- Foot of a post insulator. Two such insulators carry a 35 kV outdoor fuse on a steel base, and this piece joins the insulator's rod to the base.
- Datum: the flat seat on the base. It has slots for four M10 bolts on a 76 mm circle, at 45° to the plane in which the fuse swings. The bolts are put in from the rod's side.
- The rod is glass-epoxy, 36 mm round and square to the seat. Its end lies 8 mm above the seat.
- The insulator's moulded cover seals on a round neck of 44 mm, from 35 to 50 mm above the seat.
- Bending in the fuse's plane: an estimated 115 Nm when the tube drops on its stop, plus 250 N of cable pull × 346 mm = 87 Nm. Take 200 Nm.
- Rain and coastal salt for decades, with no upkeep.
- 6,000 a year.

A wide flange on a thin neck suits investment casting at 6,000 a year. Turned from 96 mm bar, about four fifths of the steel would become chips. The casting is tumbled, hot-dip galvanised and only then bored: zinc about 0.07 mm thick would narrow a finished socket from 36.1 to about 35.96 mm, too tight for the rod. The rod and the moulded cover keep the weather from the bare socket.

The bolts stand in two rows 53.7 mm apart, so 200 Nm pulls each with 200 / (2 × 0.0537) = 1.9 kN. That acts 16 mm outside the neck. Over a quarter of the neck's girth, 35 mm wide and 8 mm thick, it makes about 81 MPa, which cast steel carries easily.

The socket is 36.1 mm wide and 42 mm deep, with a 1 mm lead for the rod. The neck wall of just under 4 mm is then crimped, which takes up the 0.1 mm of play. An 8 mm floor closes the socket toward the base and sets the rod's height.

The bolt heads clear the fillet at the neck's root by over 5 mm. The holes are 11 mm.

The model, in OpenSCAD:

```openscad
// Foot fitting.

$fn = 192;

M10_HOLE = 11;
NECK_D = 44;
NECK_H = 50;
ROD_D = 36;
ROD_START = 8;
SOCKET_PLAY = 0.1;  // crimping takes up the play
SOCKET_LEAD = 1;
FOOT_D = 96;
FOOT_T = 8;
FOOT_PCD = 76;
FOOT_FILLET = 1.5;
NECK_FILLET = 1.2;
eps = 0.01;

SOCKET_R = (ROD_D + SOCKET_PLAY) / 2;

function polar(r, angle, about = [0, 0]) = about + r * [cos(angle), sin(angle)];

function arc(r, from, to, about, steps = 24) =
    [for (i = [0:steps]) polar(r, from + (to - from) * i / steps, about)];

// Flange, neck and blind socket, as a half section
module body() {
    rotate_extrude()
        polygon(concat(
            [[0, 0], [FOOT_D / 2, 0]],
            arc(FOOT_FILLET, 0, 90, [FOOT_D / 2 - FOOT_FILLET, FOOT_T - FOOT_FILLET]),
            arc(NECK_FILLET, 270, 180, [NECK_D / 2 + NECK_FILLET, FOOT_T + NECK_FILLET]),
            [
                [NECK_D / 2, NECK_H],
                [SOCKET_R + SOCKET_LEAD, NECK_H],
                [SOCKET_R, NECK_H - SOCKET_LEAD],
                [SOCKET_R, ROD_START],
                [0, ROD_START]
            ]
        ));
}

module foot_holes() {
    for (i = [0:3])
        rotate([0, 0, 45 + 90 * i])
            translate([FOOT_PCD / 2, 0, -eps])
                cylinder(d = M10_HOLE, h = FOOT_T + 2 * eps);
}

difference() {
    body();
    foot_holes();
}
```
